Each left-hand elevon of a drone is moved by a servo buried in the wing. This part closes the opening in the wing's skin and holds the servo, so that both come out together.

- Wing: a rebate 84.8 mm square and 2.4 deep, with four pilot holes on a 74 mm square. The opening in its floor is 70 mm square. There are 45 mm of free depth behind it.
- Servo: case 40 x 20 mm, with screw holes on 48 x 10 mm. The output axis lies along the span, 10 mm from the case's middle and parallel to the skin. The output points outboard. To meet the elevon's horn, its axis lies 10 mm aft of the rebate's middle, and the servo's mounting face 2 mm outboard of that middle.
- Its arm is 36 mm long, lies 13 to 17 mm from the servo's mounting face, swings 40° each way and must reach outside.
- The lead leaves the end of the case away from the output.
- At stall the servo gives 5 N m, so the push rod pulls with 139 N at mid-swing and 181 N at the ends.

Outdoor use. Twenty a year.

A cover with a servo mount on its back is a natural single print: sintered PA12, laid outer face down. No tool is needed for twenty a year.

The plate is 84 mm square and 2.4 mm thick, so it fills the rebate with 0.4 mm of play all round. Its four 3.4 mm holes match the 74 mm square.

Two posts, 8 mm wide, stand at the ends of the servo's case and take its four screws. The rod's 181 N pulls beyond the mounting face and tries to tip them, so each has a 4 mm gusset running 24 mm back along the plate. The gusset at the lead's end is cut short to let the lead pass.

The outer face lies 15 mm from the output axis, which keeps the slot for the arm short. At 40° the arm's edge reaches about 19 mm to the side there. The slot is 44 mm long and 6 mm wide, with 1 mm beside the 4 mm arm.

The part in FreeCAD (millimetres):

```python
"""Servo hatch left."""

import FreeCAD as App
import Part
from FreeCAD import Vector

Y = Vector(0, 1, 0)
Z = Vector(0, 0, 1)
CLEAR = {3: 3.4, 4: 4.5, 5: 5.5, 6: 6.6}  # ISO 273 clearance holes
PILOT = 2.3
HATCH_SIZE, HATCH_CENTRE, HATCH_T, HATCH_Y, HATCH_SCREWS = 84, (-10, -2), 2.4, 15, 74
SERVO_L = 40
SERVO_MID = -10
SERVO_GROMMET = (4, 3)
SERVO_HOLES = [(SERVO_MID + x, y) for x in (-24, 24) for y in (-5, 5)]


def pin(at, along, d, start, end):
    """A round bar along a line, from start to end."""
    along = Vector(along).normalize()
    return Part.makeCylinder(d / 2, end - start, Vector(at) + along * start, along)


def block(x0, x1, y0, y1, z0, z1):
    return Part.makeBox(x1 - x0, y1 - y0, z1 - z0, Vector(x0, y0, z0))


def hatch_pad(grow, y0, y1):
    half = HATCH_SIZE / 2 + grow
    x, z = HATCH_CENTRE
    pad = block(x - half, x + half, y0, y1, z - half, z + half)
    corners = [e for e in pad.Edges if e.BoundBox.YLength > (y1 - y0) / 2]
    return pad.makeFillet(5 + grow if grow >= 0 else 9, corners)


HATCH_HOLES = [Vector(HATCH_CENTRE[0] + x * HATCH_SCREWS / 2, HATCH_Y, HATCH_CENTRE[1] + z * HATCH_SCREWS / 2) for x in (-1, 1) for z in (-1, 1)]


def make_servo_hatch_right():
    hatch = hatch_pad(0, HATCH_Y - HATCH_T, HATCH_Y)
    posts = []
    for side in (-1, 1):
        inner = SERVO_MID + side * (SERVO_L / 2 + 0.3)
        posts.append(block(*sorted((inner, inner + side * 8)), -9, HATCH_Y - 1, -10, 0))
        # a gusset behind each post; the one at the lead's end stays above the lead
        x = inner + side * 4 - 2
        tip = Vector(x, -9 if side > 0 else SERVO_GROMMET[0], -10)
        profile = Part.makePolygon([tip, Vector(x, HATCH_Y - 1, -34), Vector(x, HATCH_Y - 1, -10), tip])
        posts.append(Part.Face(profile).extrude(Vector(4, 0, 0)))
    hatch = hatch.multiFuse(posts).removeSplitter()
    cuts = [pin((x, y, 0), -Z, PILOT, 0, 10) for x, y in SERVO_HOLES]
    cuts.append(block(-22, 22, 0, 20, 12, 18))  # the arm's slot
    cuts += [pin(at, Y, CLEAR[3], -5, 1) for at in HATCH_HOLES]
    return hatch.cut(cuts)


shape = make_servo_hatch_right()

result = shape.mirror(Vector(0, 0, 0), Vector(1, 0, 0))
Part.show(result)
```
